A table stands out from an upright plate on the front of a wafer tool. People lean on its front edge, and this bracket props it from below, one near each side. Yearly need: 600.

Positions are from the corner where the plate's front face meets the table's underside, and sideways from the table's centre.
- Table floor: 10 mm aluminium, flat underneath.
- Plate: 12 mm aluminium, flat for 150 mm below the corner.
- The table's own bolts into the plate lie at most 48 mm above the corner.
- Room: 152 to 174 mm from the centre, between a moving cable chain and a housing wall; 151 mm forward.
- Load: 500 N down, 481 mm in front of the plate, gives 240 N m. At a front corner, one bracket may take it all.
- Enclosed space, 10 to 40 °C. The bracket should be light.

Without a prop, the table's bolts would have to hold 240 N m over 48 mm at most, a pull of 5 kN. The gusset puts the lower point of support 140 mm below the table, which brings the force down to 240 / 0.14 = 1.7 kN.

It is a 10 mm plate of 6061-T6, milled to 140 x 140 mm with a sloping front edge. The slope removes 0.19 kg of 0.53 and leaves 20 mm at each tip. The plate presses on the lower tip, so the bending is worst about 20 mm above it, where the lower screw hole also weakens the section: about 20 MPa, far below the alloy's yield.

Two M5 threads in the top edge and two in the rear edge, 13 mm deep, take screws through the table floor and the upright plate. No flanges are needed, and the 10 mm thickness fits the 22 mm of room with at least 5 mm free on each side.

The part in FreeCAD (millimetres):

```python
"""Gusset.

z counts from the table's underside, y from the plate's rear face, 12 mm behind the brief's corner,
and x from the gusset's own middle, which stands 162 mm from the table's centre.
"""

import FreeCAD as App
import Part
from FreeCAD import Vector

UP = Vector(0, 0, 1)
BACK = Vector(0, 1, 0)

PITCH = {2: 0.4, 3: 0.5, 4: 0.7, 5: 0.8, 6: 1, 8: 1.25, 10: 1.5}
PLATE_T = 12
GUSSET = 140
GUSSET_TOE = 20
GUSSET_T = 10
GUSSET_SCREW_Y, GUSSET_BOLT_Z = (-50, -130), (-30, -120)


def drilled(shape, places, out, d, depth):
    for place in places:
        shape = shape.cut(Part.makeCylinder(d / 2, depth, place, -out))
    return shape


def tapped(shape, places, out, d, depth):
    """Blind threads; the core hole runs two pitches deeper."""
    shape = drilled(shape, places, out, d, depth)
    return drilled(shape, places, out, round(d - PITCH[d], 1), depth + 2 * PITCH[d])


corners = [(0, 0), (-GUSSET, 0), (-GUSSET, -GUSSET_TOE), (-GUSSET_TOE, -GUSSET), (0, -GUSSET)]
points = [Vector(-GUSSET_T / 2, y - PLATE_T, z) for y, z in corners]
profile = Part.Face(Part.makePolygon(points + points[:1]))
part = profile.extrude(Vector(GUSSET_T, 0, 0))

part = tapped(part, [Vector(0, y, 0) for y in GUSSET_SCREW_Y], UP, 5, 13)
part = tapped(part, [Vector(0, -PLATE_T, z) for z in GUSSET_BOLT_Z], BACK, 5, 13)

result = part
Part.show(result)
```
